In a walking toy's reduction gearbox, this piece takes the drive from one small pinion and passes it to the output gear, slowing it 3 to 1 at its own input.

- It turns freely on a fixed 2 mm steel pin. Along the pin, a neighbouring gear ends at 0 and a fixed boss starts at 9.9 mm.
- Input: a 10-tooth polyamide pinion, module 0.5, 20 degrees, 10 mm away, from -0.5 to 3.2 mm. A fixed boss continues on its axis from 3.4 mm.
- Output: a 38-tooth polyamide gear, 12 mm away, from 4.2 to 9.5 mm. When an overload clutch slips, it shifts 0.6 mm toward 0 and back, still in mesh.
- Profile shift: +0.4 on pinions and -0.4 on wheels.
- The output gear carries up to 0.077 N m. This piece turns at up to 260 rpm.
- Greased, indoors; 20,000 a year.

The centre distances fix the teeth: 10 mm at module 0.5 needs 40 teeth in all, so the wheel has 30, and 12 mm needs 48, so the pinion has 10. Both are moulded in one piece, which needs no joint to carry the torque. I use acetal because both mates are polyamide, and unlike plastics wear less on each other.

The pinion takes the larger load, 0.077 / 0.0095 = 8 N. It is 5.9 mm long, so the output gear can slide its 0.6 mm without leaving the teeth. The wheel carries a third of that force and is 2.8 mm wide. It ends at 2.9 mm, short of the boss beside it and about 0.7 mm from the output gear when that has slid in.

The last millimetre is a plain spigot, 4 mm across, so a smooth ring and not tooth ends runs against the fixed boss. The bore is 2.1 mm, and total end play is 0.2 mm.

CAD program (CadQuery, mm):

```python
"""Third gear. Its long pinion, along which the output gear slides when the clutch slips, ends in a plain spigot.
z = 0 is the spigot's end, at 9.8 mm in the brief, and z runs toward the brief's 0."""

import math
import cadquery as cq

RUN = 0.3  # from the output gear's face to this gear's end
FIT = 0.1
MODULE, PRESSURE_ANGLE, SHIFT, BACKLASH, TOOTH_ROOT_R = 0.5, 20, 0.4, 0.05, 0.15  # backlash off each tooth
PINION = 10
WHEEL = 30
PINION_ADDENDUM = 0.6
PIN_D = 2
# Faces of this gear's wheel and of the output gear along the pin, from a point 11.6 mm before the brief's 0
THIRD_X = (11.7, 14.5)
OUTPUT_X = (15.8, 21.1)
SPIGOT_D, SPIGOT_L = 4, 1  # on the third gear


def polar(radius, angle):
    return radius * math.cos(math.radians(angle)), radius * math.sin(math.radians(angle))


THIRD_END = OUTPUT_X[1] + RUN


def half_tooth(teeth, shift, radius):
    """Half the angle, in degrees, that an involute tooth fills at this radius."""
    alpha, pitch = math.radians(PRESSURE_ANGLE), MODULE * teeth / 2
    there = math.acos(min(pitch * math.cos(alpha) / radius, 1))
    thickness = MODULE * (math.pi / 2 + 2 * shift * math.tan(alpha)) - BACKLASH
    return math.degrees(thickness / (2 * pitch) + math.tan(alpha) - alpha - math.tan(there) + there)


def teeth(count, start, end):
    """Involute teeth, the first on +x. Pinions are shifted out and wheels in, so centre distances stay plain."""
    shift, pitch = SHIFT if count <= PINION else -SHIFT, MODULE * count / 2
    base, root = pitch * math.cos(math.radians(PRESSURE_ANGLE)), pitch + MODULE * (shift - 1.25)
    tip = pitch + (PINION_ADDENDUM if count <= PINION else MODULE * (shift + 1))
    radii = (root + TOOTH_ROOT_R, base, (base + tip) / 2, tip)
    foot = half_tooth(count, shift, root) + math.degrees(TOOTH_ROOT_R / root)

    outline = cq.Workplane("XY", origin=(0, 0, start)).moveTo(*polar(root, -foot))
    for i in range(count):
        turn = i * 360 / count
        rise, fall = ([polar(r, turn + way * half_tooth(count, shift, r)) for r in radii] for way in (-1, 1))
        outline = (
            outline.radiusArc(rise[0], TOOTH_ROOT_R)
            .lineTo(*rise[1])
            .threePointArc(rise[2], rise[3])
            .lineTo(*fall[3])
            .threePointArc(fall[2], fall[1])
            .lineTo(*fall[0])
            .radiusArc(polar(root, turn + foot), TOOTH_ROOT_R)
            .lineTo(*polar(root, turn + 360 / count - foot))
        )
    return outline.close().extrude(end - start)


result = (
    cq.Workplane("XY")
    .circle(SPIGOT_D / 2)
    .extrude(SPIGOT_L)
    .union(teeth(PINION, SPIGOT_L, THIRD_END - THIRD_X[1]))
    .union(teeth(WHEEL, THIRD_END - THIRD_X[1], THIRD_END - THIRD_X[0]))
    .faces(">Z")
    .workplane(origin=(0, 0, 0))
    .hole(PIN_D + FIT)
)
```
